- Carries a track sprocket and drives it from a gear reducer.
- Distances run outward along the axis from the machine's middle.
- 86 to 206: the reducer's hollow shaft, bore 25, with an 8 mm keyway. It must not be clamped endways. A 40 mm washer and M10 bolt close the shaft's inner end.
- 215.7 to 249.8: inner ring of a swivelling flanged bearing, bore 25, centred at 230. It accepts a shaft fillet of 1 at most, and two grub screws fix it to the shaft.
- 305 to 307: shim ring, 25 x 35.
- 307 to 365: sprocket hub, bore 25, with an 8 mm keyway. A disc and an M10 bolt clamp it against the shaft.
- Keys: 8 x 7 x 50.
- Load: 140 N m peak, and an estimated 4.1 kN across the axis at 325.
- 300 a year.

Bending settles the material. The pull acts 95 from the bearing's middle: 4.1 kN x 95 = 390 N m, or about 254 MPa in a 25 mm shaft. The 140 N m adds 46 MPa of shear. Bar of 42CrMo4, bought quenched and tempered, yields only at about 750 MPa, so it has ample strength for a single peak, and it needs no heat treatment after turning.

A 32 mm collar between bearing and shim locates both. It keeps the bar's drawn surface, so only the two ends are turned, to 24.98. Where it meets the bearing it has a fillet of 1, the largest allowed, because the bending is high there: 4.1 kN x 75.2 = 308 N m, or 201 MPa. It reverses with every turn, and the fillet makes it act like about 370 MPa. Turned bar of this strength bears only about 320 for ever, so the shaft stands 4.1 kN as a passing peak, not as a steady load. At this fillet a steady pull must stay below about 3.5 kN.

The shaft is 278 long. It stands 0.5 out of the reducer, so the inner washer bears on the shaft alone. At the other end it stops 1.5 short of the hub's face, so the bolt really clamps the hub.

Both keyways are 4 deep and lie on the same side. Each end has an M10 thread.

The part in FreeCAD (millimetres):

```python
"""Drive shaft. z runs outward from its inner end, which lies 85.5 from the machine's middle."""

import math
import FreeCAD as App
import Part
from FreeCAD import Vector

HUB_X = 307
DISC_X = 365
SHAFT_D, SHAFT_FIT, SHAFT_COLLAR_D = 25, 0.02, 32  # h7 in a 25 H7 bore
SHAFT_FILLET = 1  # between bearing seat and collar, the largest that a UC205 takes
HUB_SHIM_T = 2
KEY_W = 8
KEY_H = 7
KEY_L = 50
KEY_SUNK = 4
END_THREAD_L, END_DRILL_L = 22, 28  # M10 in both ends
LEAD_IN = 0.5
MOUNT_T = 12
MOUNT_X = 202  # inner faces of the gearbox plates
REDUCER_FACE = 56
REDUCER_X = MOUNT_X - REDUCER_FACE
HOLLOW_L = 120
FLANGE_BEARING_UNIT_I = 16  # height of the bearing's middle
FLANGE_BEARING_UNIT_B = 34.1  # inner ring's length
FLANGE_BEARING_UNIT_SHORT = 14.3  # inner ring from the middle to its short end


def end_thread():
    """The M10 hole of a shaft end, going down from z = 0."""
    point = 4.25 / math.tan(math.radians(70))
    down = Vector(0, 0, -1)
    thread = Part.makeCylinder(5, END_THREAD_L, Vector(0, 0, 0), down)
    drill = Part.makeCylinder(4.25, END_DRILL_L, Vector(0, 0, 0), down)
    tip = Part.makeCone(4.25, 0, point, Vector(0, 0, -END_DRILL_L), down)
    return thread.multiFuse([drill, tip]).removeSplitter()


def keyway(z):
    """The slot for a key whose middle is at height z, open towards +y."""
    r = KEY_W / 2
    y = SHAFT_D / 2 - KEY_SUNK
    low, high = z - KEY_L / 2, z + KEY_L / 2
    a, b = Vector(-r, y, low + r), Vector(-r, y, high - r)
    c, d = Vector(r, y, high - r), Vector(r, y, low + r)
    outline = Part.Wire([
        Part.LineSegment(a, b).toShape(),
        Part.Arc(b, Vector(0, y, high), c).toShape(),
        Part.LineSegment(c, d).toShape(),
        Part.Arc(d, Vector(0, y, low), a).toShape(),
    ])
    return Part.Face(outline).extrude(Vector(0, KEY_H, 0))


HUB_L = DISC_X - HUB_X  # the end bolt clamps disc and hub against the shaft's collar
SHAFT_X = REDUCER_X - HOLLOW_L / 2 - 0.5  # the inner end stands out of the reducer, so that its bolt loads no bearing; collar and grub screws locate the shaft
SHAFT_L = HUB_X + HUB_L - 1.5 - SHAFT_X
SHAFT_COLLAR = (MOUNT_X + MOUNT_T + FLANGE_BEARING_UNIT_I - FLANGE_BEARING_UNIT_SHORT + FLANGE_BEARING_UNIT_B - SHAFT_X, HUB_X - HUB_SHIM_T - SHAFT_X)
SHAFT_KEYS = (REDUCER_X - SHAFT_X, HUB_X + HUB_L / 2 - 1 - SHAFT_X)

shaft = Part.makeCylinder((SHAFT_D - SHAFT_FIT) / 2, SHAFT_L)
shaft = shaft.makeChamfer(2 * LEAD_IN, [e for e in shaft.Edges if isinstance(e.Curve, Part.Circle)])
collar = Part.makeCylinder(SHAFT_COLLAR_D / 2, SHAFT_COLLAR[1] - SHAFT_COLLAR[0], Vector(0, 0, SHAFT_COLLAR[0]))
shaft = shaft.fuse(collar).removeSplitter()
shaft = shaft.makeFillet(SHAFT_FILLET, [
    e for e in shaft.Edges
    if isinstance(e.Curve, Part.Circle) and abs(e.Curve.Center.z - SHAFT_COLLAR[0]) < 0.01 and e.Curve.Radius < SHAFT_D / 2
])
for z in SHAFT_KEYS:
    shaft = shaft.cut(keyway(z))
shaft = shaft.cut(end_thread().translated(Vector(0, 0, SHAFT_L)))
shaft = shaft.cut(end_thread().rotated(Vector(0, 0, 0), Vector(1, 0, 0), 180))

result = shaft
Part.show(result)
```
